- Top cover of a 15 g toy quadcopter. It seats the four motors and closes over the circuit board.
- Datum: middle of the board's top face, tail toward +y.
- Motors at (±16, ±16): cans of 6 mm, pushed in from below, front faces at z = 3.3. Front bearing 2.2 mm across, 0.5 mm high; shaft 0.8 mm.
- Each motor pulls up with 0.07 N and twists with up to 1.0 mN·m.
- Board 0.8 mm thick, with 3.0 mm holes on the diagonals, 14.3 mm from the middle. The lower shell has matching 3.0 mm recesses, 1.2 mm deep.
- Screws of 1.2 mm rise through these holes to z = 2.0.
- The lower shell's spring loops stand outside each motor: opening 4.7 mm wide, bar underside at z = 1.5, bar 4.55 mm from the shaft.
- Charging socket 4.25 mm wide and 3.4 mm high, mouth at y = 9.6, facing the tail.
- Blades sweep above z = 5.5.
- Must survive 1 m falls indoors.
- 100,000 a year.

The motors set the shape. Each sits in a cup of 6.2 mm bore, where six crush ribs on a 5.94 mm circle centre the can and resist 1.0 mN·m / 3 mm = 0.33 N. A shoulder at 3.3 mm takes the pull, round a 4 mm eye for bearing and shaft.

I injection mould it in ABS, which is stiff enough for these seats and holds a formed thread. The cover's walls are 1.05 mm and the cups' about 0.9 mm.

Threads starting at the board's top would be only 2 mm long, tip included. So the bosses continue as 2.8 mm spigots, 1.8 mm down through the board. That leaves about 2.5 mm of full thread, and the spigots locate board and lower shell.

Nibs reach 4.95 mm from each shaft, 0.4 mm behind the loops' bars. A hood covers the socket; its 4.7 x 3.7 mm window has 3° sides, so the mould halves shut off there without a slide. The hood tops out at 5.4 mm, just under the blades. The canopy is a raised panel with a bevelled border.

The part in build123d (millimetres):

```python
"""Upper shell."""

import functools
import math
from build123d import *

PITCH = 32  # between neighbouring shafts
ARM = PITCH / math.sqrt(2)  # from the middle to a shaft
WAIST = 10.3  # from the middle to each hollow flank
FLANK_R = 17.5  # radius of the flanks in plan
POD_R = 4.4  # pods, where they meet the board
ARM_END = ARM - 3  # the arms end inside the pods
DRAFT, SHUT_OFF, ROOT_R = 1, 3, 0.4  # of the mouldings; SHUT_OFF is the draft beside windows, and ROOT_R rounds inside corners
LEAD_IN = 0.3
MOTOR_D = 6
MOTOR_UP = 3.3  # the can's front face above the board
SCREW_AT = 14.3  # along the arms
SCREW_D = 1.2
SCREW_PILOT = 0.95
PILOT_DEPTH = 2.6
BOSS_D, RIB = 2.9, 1
SPIGOT_D, SPIGOT_L = 2.8, 1.8  # the bosses run on through the board: they locate it and the lower shell, and give 2 d of full thread
WALL = 1.05  # the thinnest that ABS fills with a margin
DOME_H, DOME_R = 4.4, 120
SHOULDER_R, SHOULDER_LEAN, SHOULDER_BLEND = 5.3, 3, 1.7
POD_BLEND = 1.2  # where an arm meets its pod
CANOPY_RISE, CANOPY_BEVEL, CANOPY_BLEND = 0.9, 1.6, 1.5
CANOPY_NOSE, CANOPY_NOSE_W, CANOPY_TAIL, CANOPY_TAIL_W, CANOPY_CORNER = -7.6, 12.2, 12, 13.8, 4
HOOD_W, HOOD_FRONT, HOOD_H, HOOD_LEAN = 6.6, 5.7, 5.4, 6
CUP_R, CUP_H, CUP_EDGE, CUP_EYE = 4, MOTOR_UP + 1, 0.4, 4
CUP_BORE = MOTOR_D + 0.2
GRIP_D, GRIP_RIBS, GRIP_ANGLE = MOTOR_D - 0.06, 6, 6  # crush ribs that centre the can and take its torque; a thumb presses it home
SKIRT_H, SKIRT_TOP = 1.3, 2.7
NIB_R, NIB_H, NIB_ANGLE = 4.95, 1.3, 35
SOCKET_L = 4.2
SOCKET_WINDOW_W, SOCKET_WINDOW_H = 4.7, 3.7
ON_BASE = (Align.CENTER, Align.CENTER, Align.MIN)


def slope(degrees):
    return math.tan(math.radians(degrees))


def at_pods():
    """The four shafts; at each, +x points outward along the arm."""
    return PolarLocations(ARM, 4, start_angle=45)


def at_screws():
    return PolarLocations(SCREW_AT, 4, start_angle=45)


def turned(profile, angle=360, rounded=()):
    """A polygon of (r, z) revolved through an angle about +x; rounded lists the corners that take the root radius."""
    with BuildPart() as body:
        with BuildSketch(Plane.XZ.rotated((0, 0, -angle / 2))) as side:
            Polygon(*profile, align=None)
            for corner in rounded:
                fillet(side.vertices().sort_by_distance(profile[corner])[0], ROOT_R)
        revolve(axis=Axis.Z, revolution_arc=angle)
    return body.part


def flank_edges(part):
    """The long edges between the hollow flanks and the face on top of or under them."""
    return part.edges().filter_by(lambda e: e.length > WAIST and abs((e @ 0.5).Z) > 0.5 and (e @ 0.5).length < ARM_END)


def drafted(plan, z0, z1, grow):
    """A prism that is the rectangle plan (length, width, corner) at z0, and wider by grow a side at z1."""
    length, width, corner = plan
    with BuildPart() as body:
        with BuildSketch(Plane((0, 0, z1), x_dir=(1, 0, 0), z_dir=(0, 0, z0 - z1))):
            if corner:
                RectangleRounded(length + 2 * grow, width + 2 * grow, corner + grow)
            else:
                Rectangle(length + 2 * grow, width + 2 * grow)
        extrude(amount=abs(z1 - z0), taper=math.degrees(math.atan(grow / abs(z1 - z0))))
    return body.part


@functools.cache
def dome(inset=0.0, rise=0.0, flanks=4):
    """The domed cross. inset gives the room inside it; rise, with the tail's flank alone, the canopy's crown."""
    lean, shoulder = math.radians(SHOULDER_LEAN), SHOULDER_R + 2 * rise
    with BuildPart() as flank:
        with BuildSketch(Plane.XZ):
            Rectangle(FLANK_R + shoulder, 4 * DOME_H, align=(Align.MIN, Align.CENTER))
            with Locations((FLANK_R + shoulder * math.cos(lean), -shoulder * math.sin(lean))):
                Circle(shoulder - inset, mode=Mode.SUBTRACT)
        revolve(axis=Axis.Z)
    top, radius = DOME_H + rise - inset, DOME_R - inset
    with BuildPart() as body:
        with BuildSketch(Plane.XZ):
            with BuildLine():
                crown = CenterArc((0, top - radius), radius, 90, -math.degrees(math.asin(ARM_END / radius)))
                Polyline(crown @ 1, (ARM_END, 0), (0, 0), crown @ 0)
            make_face()
        revolve(axis=Axis.Z)
        with PolarLocations(WAIST + FLANK_R, flanks, start_angle=90):
            add(flank.part, mode=Mode.SUBTRACT)
        fillet(flank_edges(body.part), SHOULDER_BLEND - inset)
    return body.part


def canopy(inset=0.0):
    """The raised panel with its bevelled border, open toward the tail."""
    foot, side = DOME_H - 0.4 - inset, inset / 2
    with BuildPart() as panel:
        for z, less in ((1 + inset, side - 0.15), (foot, side), (DOME_H + CANOPY_RISE + 0.05 - inset, side + CANOPY_BEVEL)):
            with BuildSketch(Plane.XY.offset(z)) as plan:
                nose, tail = CANOPY_NOSE_W / 2 - less, CANOPY_TAIL_W / 2 - less
                Polygon((-nose, CANOPY_NOSE + less), (nose, CANOPY_NOSE + less), (tail, CANOPY_TAIL), (-tail, CANOPY_TAIL), align=None)
                fillet(plan.vertices().group_by(Axis.Y)[0], CANOPY_CORNER - less / 2)
        loft(ruled=True)
        add(dome(inset + 0.1, CANOPY_RISE + 0.1, 1), mode=Mode.INTERSECT)
        if not inset:
            crease = panel.edges().filter_by(lambda e: (e @ 0.5).Z > DOME_H + 0.22 and abs((e @ 0.5).X) + max(-(e @ 0.5).Y, 0) > CANOPY_TAIL_W / 3)
            fillet(crease, CANOPY_BLEND)
    return panel.part


def hood(inset=0.0):
    """The flat-topped hump over the charging socket."""
    with BuildPart() as hump:
        for z in (0, HOOD_H - inset):
            back, lean = WAIST - 0.05 - inset - z * slope(HOOD_LEAN), z * slope(2 * DRAFT)
            front = HOOD_FRONT + inset / 2 + lean
            with BuildSketch(Plane.XY.offset(z)):
                with Locations((0, (front + back) / 2)):
                    Rectangle(HOOD_W - 2 * (inset + lean), back - front)
        loft(ruled=True)
        if not inset:
            fillet(hump.edges().filter_by(lambda e: (e @ 0.5).Z > 1), 0.35)
    return hump.part


def cup():
    """A motor cup: a skirt on the board, and a narrower cap."""
    with BuildPart() as pod:
        with BuildSketch(Plane.XZ) as side:
            Polygon((0, 0), (POD_R, 0), (POD_R - 0.07, SKIRT_H), (CUP_R + 0.05, SKIRT_TOP), (CUP_R, CUP_H), (0, CUP_H), align=None)
            fillet(side.vertices().filter_by(lambda v: 0 < v.Y < CUP_H), 1.5)
            fillet(side.vertices().group_by(Axis.Y)[-1].sort_by(Axis.X)[-1], CUP_EDGE)
        revolve(axis=Axis.Z)
    return pod.part


def spigot():
    edge = SPIGOT_D / 2
    return turned([(0, 0), (edge, 0), (edge - 0.02, LEAD_IN - SPIGOT_L), (edge - 0.2, -SPIGOT_L), (0, -SPIGOT_L)])


@functools.cache
def upper_skin():
    with BuildPart() as skin:
        add(dome())
        with at_pods():
            add(cup())
        necks = skin.edges().filter_by(lambda e: ARM - POD_R - 0.2 < math.hypot((e @ 0.5).X, (e @ 0.5).Y) < ARM - 2 and e.length < MOTOR_D)
        fillet(necks.filter_by(GeomType.CIRCLE, reverse=True), POD_BLEND)
        add(canopy())
        add(hood())
        with at_pods():
            add(turned([(POD_R - 0.3, 0), (NIB_R + 0.02, 0), (NIB_R, NIB_H), (POD_R - 0.3, NIB_H)], NIB_ANGLE))  # nib for the loop catch
            add(turned([(0, MOTOR_UP), (CUP_EYE / 2, MOTOR_UP), (CUP_EYE / 2 + 0.03, CUP_H), (0, CUP_H)]), mode=Mode.SUBTRACT)  # eye for the shaft and the front bearing
        with at_screws():
            add(spigot())
    return skin.part


@functools.cache
def upper_room():
    """All that is hollow from below: the room over the board, motor seats, screw pilots and the socket's window."""
    bore = CUP_BORE / 2
    with BuildPart() as room:
        add(dome(WALL))
        add(canopy(WALL))
        add(hood(WALL))
        with at_screws():  # bosses, each tied to the walls by a rib
            Cone(BOSS_D / 2, BOSS_D / 2 + 0.08, DOME_H, align=ON_BASE, mode=Mode.SUBTRACT)
            add(drafted((RIB, 2 * POD_R, 0), 0, DOME_H, 0.06), mode=Mode.SUBTRACT)
        with at_pods():
            Cone(CUP_R - 0.02, CUP_R + 0.06, DOME_H, align=ON_BASE, mode=Mode.SUBTRACT)
            add(turned([(0, 0), (bore + LEAD_IN, 0), (bore, 2 * LEAD_IN), (bore, MOTOR_UP), (0, MOTOR_UP)], rounded=[3]))  # seat for the 6 mm motor can
            with PolarLocations(0, GRIP_RIBS):
                add(turned([(bore + 0.2, 0.4), (GRIP_D / 2, SKIRT_H), (GRIP_D / 2, MOTOR_UP), (bore + 0.2, MOTOR_UP)], GRIP_ANGLE), mode=Mode.SUBTRACT)
        with at_screws():
            add(turned([(0, -SPIGOT_L), (SCREW_D / 2 + 0.05, -SPIGOT_L), (SCREW_PILOT / 2, LEAD_IN - SPIGOT_L), (SCREW_PILOT / 2, PILOT_DEPTH), (0, PILOT_DEPTH)]))
        with Locations((0, WAIST)):
            add(drafted((SOCKET_WINDOW_W, 2 * SOCKET_L, 0), SOCKET_WINDOW_H, 0, SOCKET_WINDOW_H * slope(SHUT_OFF)))  # for the socket and its plug
    return room.part


@functools.cache
def make_upper_shell():
    with BuildPart() as shell:
        add(upper_skin())
        add(upper_room(), mode=Mode.SUBTRACT)
    return shell.part


result = make_upper_shell()
```
